A strip that takes up the sideways play of a vertical slide on a machine column.

- It fills the gap between the slide's side face and the column's way: 20 mm, over the slide's height of 760 mm and the way's depth of 100 mm.
- It travels with the slide and rubs on scraped cast iron: 1,400 mm of travel, up to 100 mm/s, two shifts.
- Running clearance wanted: 0.05 mm. The real gap varies from machine to machine.
- Side load from cutting: up to 20 kN.
- Way oil leaves the slide's side face through an 8.5 mm hole, 500 mm above the slide's lower end and in the middle of the way's depth. It must reach the rubbing face.
- The slide's side face may be tapped.
- Quantity: six a year.

Of two rubbing faces the cheap one should wear, so against the iron column I use CuSn12 bronze. 20 kN over 760 x 96 mm is 0.27 MPa, light for oiled bronze.

The strip is milled from a slab as a plain 760 x 96 bar. 96 leaves 2 mm to each edge of the way, so it can't bind in the corners. Nominal thickness is 19.95 in the 20 gap, but the running face keeps grinding stock, and the fitter has it ground to the gap that he measures.

Three M10 screws, 300 apart, hold it to the slide. Their heads lie in 18 mm counterbores 12 deep; a head is 10 high, so it stays 2 mm below the face that rubs. An 8.5 hole right through, 120 above the middle, meets the slide's oil hole and feeds the way.

CAD program (CadQuery, mm):

```python
"""Slide gib, drawn lying down: x points up the slide from the strip's middle, and z = 0 is the face that lies on the slide."""

import cadquery as cq


def row(first, last, count):
    return [first + (last - first) * k / (count - 1) for k in range(count)]


def middle(span):
    return (span[0] + span[1]) / 2


def extent(span):
    return span[1] - span[0]


CLEAR = {4: 4.5, 5: 5.5, 6: 6.6, 8: 9, 10: 11, 12: 13.5, 16: 17.5, 20: 22, 24: 26, 30: 33}  # ISO 273
CAP_HEAD = {4: (7, 3), 5: (8.5, 4), 6: (10, 5), 8: (13, 6), 10: (16, 8), 12: (18, 10), 16: (24, 14), 20: (30, 17), 24: (36, 19), 30: (45, 22)}  # ISO 4762: head, key
PLAY, GIB_T = 0.05, 20  # running clearance of the ways
TONGUE_X = (-150, -50)
SLIDE_Z = (-400, 360)
Z_FEED_Z = (100, 300)

Z_GIB_SCREWS = [(x, 0) for x in row(-300, 300, 3)]

gib = (  # ground to fit
    cq.Workplane("XY")
    .box(extent(SLIDE_Z), extent(TONGUE_X) - 4, GIB_T - PLAY, centered=(True, True, False))
    .faces(">Z")
    .workplane(origin=(0, 0, 0))
    .pushPoints(Z_GIB_SCREWS)
    .cboreHole(CLEAR[10], CAP_HEAD[10][0] + 2, GIB_T - PLAY - 8)
    .faces(">Z")
    .workplane(origin=(0, 0, 0))
    .center(Z_FEED_Z[0] - middle(SLIDE_Z), 0)
    .hole(8.5)  # for oil
)

result = gib
```
